This is the rear beam of a wheeled engine stand, and the rest of the base is built onto it. Measure from the middle of its length. Two legs of 76.2 mm square tube butt against its front face, centred 278.9 mm to each side. A 180 mm square seat for the post sits on top in the middle. Under it, at 245 mm to each side, go 9.5 mm thick caster pads with M8 threads on a 76.2 x 44.5 mm pattern, the long pitch along the beam. The pads are tapped after welding, and the tap runs right through. Each leg can bring in 800 N m of twist, and the post presses down with about 3.2 kN. The base may be 640 mm wide over the beam. It lives in a garage, among oil and knocks. We need 1,000 a year.

Twist governs, so I want a closed section with the legs' own height, which keeps the base level above and below. That is 76.2 mm square tube in S355, sawn to 634 mm so that its ends are flush with the legs' outer sides. The legs' side walls meet the flat of the front face, but their top and bottom walls meet its rounded corners. There the gap opens to 8 mm at the outside, and the weld must fill this groove, not just bridge it. Underneath, the caster pads cover part of the groove, so there it is filled and ground flush before they are welded on.

The wall is 6.35 mm. The average shear from 800 N m is only 800,000 / (2 x 69.85² x 6.35) = 13 MPa. But the legs pull on one wall right at the open ends, where nothing keeps the square from distorting, and a thick wall resists that. Bending from the post adds about 12 MPa.

Eight 10 mm holes go through the bottom wall only, one behind each M8 thread, so that the tap can pass. They are drilled in a jig. The beam is powder coated after the base is welded.

CAD program (CadQuery, mm):

```python
"""Cross member. It runs along z from one end, so the middle of its length is at z = BASE_W / 2; its underside faces -Y."""

import cadquery as cq

CASTER_HOLES = (76.2, 44.5)
TAP_CLEAR = 10  # hole in the tube behind each M8 thread of a pad, for the tap
TUBE, TUBE_R = 76.2, 8
CROSS_WALL = 6.35
BASE_W = 634
REAR_CASTER_Y = 245
CROSS_HOLES = [
    (x, BASE_W / 2 + y + z)
    for y in (-REAR_CASTER_Y, REAR_CASTER_Y)
    for z in (-CASTER_HOLES[0] / 2, CASTER_HOLES[0] / 2)
    for x in (-CASTER_HOLES[1] / 2, CASTER_HOLES[1] / 2)
]


def box_tube(w, h, wall, r, length):
    outer = cq.Workplane("XY").rect(w, h).extrude(length).edges("|Z").fillet(r)
    inner = cq.Workplane("XY").rect(w - 2 * wall, h - 2 * wall).extrude(length).edges("|Z").fillet(r - wall)
    return outer.cut(inner)


holes = (
    cq.Workplane("XZ", origin=(0, -TUBE / 2, 0))
    .pushPoints(CROSS_HOLES)
    .circle(TAP_CLEAR / 2)
    .extrude(1.5 * CROSS_WALL, both=True)
)

member = box_tube(TUBE, TUBE, CROSS_WALL, TUBE_R, BASE_W).cut(holes)

result = member
```
